In a vacuum gauge, gas pressure bends an alumina diaphragm toward a fixed electrode and the capacitance rises. You design the body that carries the electrode. Datum: centre of the face toward the diaphragm.

The diaphragm is 12 across and 0.25 thick and bends over a free span of 8 mm: 0.8 µm per bar, up to 10 bar, and must never touch. The space under it is a sealed vacuum. That space must connect with a getter pill, 2.4 by 0.6, pressed by a spring 2.0 across that needs 1.4 of length. Both go in from the rear, closed by a 4 mm cover.

Three 0.5 wires arrive from the rear on a 5 mm radius, 120° apart. Two end at the front face; the third reaches the diaphragm. The near side of a support wire is 6.6 mm from the cell's axis, and the gauge's wall is 7 mm from it. Joints must stand 80 °C, with no polymer. 10,000 a year.

Alumina matches the diaphragm's expansion, so temperature does not strain the seal. The plate is pressed and fired, then lapped on the front face, since the gap is measured in micrometres.

A printed ring of sealing glass, 8 inside and 12 outside, sets both span and gap. At 20 µm, the 8 µm bend at 10 bar leaves 12 µm. A wider gap would cost capacitance.

The rear pocket is 2.6 across and 2.0 deep: 0.6 for the pill and 1.4 for the spring. With a 1 mm floor the plate is 3 mm thick. A 0.6 hole through the floor opens the pocket to the gap, so the getter keeps the vacuum there.

The wire holes, also 0.6, lie in the middle of the glass ring's width, so the wires end outside the reference vacuum. Only one hole continues through the glass, for the wire to the diaphragm. There are no undercuts, which suits pressing.

The model, in build123d:

```python
"""Cell plate. The origin is the centre of the rear face; z points to the diaphragm, and the brief's datum is at z = 3. The ring is printed glass. It covers the plate's two leads and their tracks; the third passes through it to the diaphragm's film."""

import math
from build123d import *

CELL_D = 12
CELL_T = 3
GAP_D, GAP = 8, 0.02  # the diaphragm bears 96 MPa and bends 0.004 at 5 bar
POCKET_D = 2.6
POCKET_DEPTH = 2
LEAD_HOLE = 0.6
LEAD_R = (CELL_D + GAP_D) / 4
LEAD_WAYS = [(-math.sin(math.radians(a)), math.cos(math.radians(a))) for a in (0, 120, 240)]  # guard ring, diaphragm, fixed electrode
CELL_LEADS = [(LEAD_R * x, LEAD_R * y) for x, y in LEAD_WAYS]
ON = (Align.CENTER, Align.CENTER, Align.MIN)


def cell_disc(start=0, end=CELL_T):
    with BuildPart(Plane.XY.offset(start)) as disc:
        Cylinder(CELL_D / 2, end - start, align=ON)
        Cylinder(POCKET_D / 2, POCKET_DEPTH - start, align=ON, mode=Mode.SUBTRACT)
        with Locations((0, 0), *CELL_LEADS):
            Hole(LEAD_HOLE / 2)  # the getter's passage and three lead holes
    return disc.part


with BuildPart() as plate:
    add(cell_disc())
    with BuildSketch(Plane.XY.offset(CELL_T)):
        Circle(CELL_D / 2)
        Circle(GAP_D / 2, mode=Mode.SUBTRACT)
    extrude(amount=GAP)
    with Locations(CELL_LEADS[1]):
        Hole(LEAD_HOLE / 2)

result = plate.part
```
